We need the upright plate that runs along each side of the drone's equipment bay and ties wing, battery and bulkheads together. Positions are y aft of the wing's root leading edge and z above its chord plane, in mm.

- Bulkheads: the front one's back face is at y -168, the rear one's front face at y 266. Each has a 30.2 x 3.2 slot centred on z -75. A middle one, 3 thick, has its front at y 58 and must cross the plate; its own slot runs upward from z -82.
- Battery tray: 3 thick, top at z -124, with 30 wide tabs at y -60 and 25.
- Deck: 3 thick, top at z -45, with 30 wide tabs at y 100 and 240.
- Wing tubes: 27 diameter at (83, 12.5) and 14 at (195, 8.5).
- Battery socket: 24 x 12 at (26, 13).

The wing lifts each plate with up to 300 N. Cables must pass sideways. We build 120 a year.

Everything in the brief meets this plate at a slot, a notch or a round hole, so a flat sheet does the job. I cut it by laser from 3 mm plywood, which is light and bonds well.

The wing's 300 N bears on the large tube's hole at 300 / (27 x 3) = 3.7 MPa, which plywood carries. A ring of 4 mm round that tube keeps material above it, where the hole would otherwise break through the top edge.

Tray and deck tabs get slots with 0.2 mm of play. Ears below the tray's slots close them underneath, since they lie right at the bottom edge. The middle bulkhead is halved in: a slot from the bottom edge up to z -82 meets the bulkhead's own slot. Tabs 3 mm long enter the end bulkheads.

The battery socket sits in a notch that is open at the top. Nine rounded windows take out weight and let the cables through, with at least 12 mm left between neighbours in the lower row.

CAD program (CadQuery, mm):

```python
"""Side plate. Carries both spar sleeves, the battery tray and the deck; the looms pass its windows.

Drawn lying flat: x here is the brief's y (aft), y is its z (up), and z is the plate's thickness.
"""

import cadquery as cq

BOND = 0.1  # glue line round the sleeves and the battery socket
PLY = 3
MAIN_SPAR = (83, 12.5)
REAR_SPAR = (195, 8.5)
MAIN_SLEEVE_D = 27
REAR_SLEEVE_D = 14
BULKHEAD_Y = (-171, 58, 266, 447)  # front faces
SIDE_BOTTOM_Z = -127
DECK_Z = -45
LAP_Z = -82
TRAY_Z = -124
TAB, SLOT_PLAY = 30, 0.2
TRAY_TAB_Y, DECK_TAB_Y, END_TAB_Z = (-60, 25), (100, 240), -75
PACK_SOCKET_AT = (26, 13)
PACK_SOCKET = (24, 12, 12)


def rounded_plates(points, width, height, radius):
    return (
        cq.Workplane("XY")
        .pushPoints(points)
        .rect(width, height)
        .extrude(PLY)
        .edges("|Z")
        .fillet(radius)
    )


front, rear = BULKHEAD_Y[0] + PLY, BULKHEAD_Y[2]
tray_tabs = [(y, TRAY_Z - PLY / 2) for y in TRAY_TAB_Y]
deck_tabs = [(y, DECK_Z - PLY / 2) for y in DECK_TAB_Y]

side = (
    cq.Workplane("XY")
    .polyline([
        (front, -112), (front + 26, SIDE_BOTTOM_Z), (rear, SIDE_BOTTOM_Z), (rear, 15),
        (REAR_SPAR[0] + 15, 22), (MAIN_SPAR[0], 24), (BULKHEAD_Y[1], 18), (8, 18),
        (-14, -20), (front, -20),
    ])
    .close()
    .extrude(PLY)
    .union(rounded_plates(tray_tabs, TAB + 20, PLY + 14, 6))  # ears under the tray's tabs
    .pushPoints([MAIN_SPAR])
    .circle(MAIN_SLEEVE_D / 2 + 4)
    .extrude(PLY)
    .pushPoints([(front, END_TAB_Z), (rear, END_TAB_Z)])
    .rect(2 * PLY, TAB)
    .extrude(PLY)
)

side = (
    side
    .pushPoints([MAIN_SPAR])
    .circle(MAIN_SLEEVE_D / 2 + BOND)
    .cutBlind(PLY)
    .pushPoints([REAR_SPAR])
    .circle(REAR_SLEEVE_D / 2 + BOND)
    .cutBlind(PLY)
    .pushPoints(tray_tabs + deck_tabs)
    .rect(TAB + SLOT_PLAY, PLY + SLOT_PLAY)
    .cutBlind(PLY)
    .pushPoints([(BULKHEAD_Y[1] + PLY / 2, LAP_Z - 60 / 2)])
    .rect(PLY + SLOT_PLAY, 60)
    .cutBlind(PLY)
    .pushPoints([PACK_SOCKET_AT])
    .rect(PACK_SOCKET[0] + 2 * BOND, PACK_SOCKET[1] + 2 * BOND)
    .cutBlind(PLY)
)

result = (
    side
    .cut(rounded_plates([(y, -70) for y in (-124, -56, 12)], 54, 70, 10))
    .cut(rounded_plates([(y, -84) for y in (108, 168, 228)], 48, 58, 10))
    .cut(rounded_plates([(84, -25)], 36, 30, 8))
    .cut(rounded_plates([(146, -14)], 76, 52, 10))
    .cut(rounded_plates([(230, -20)], 48, 36, 10))
)
```
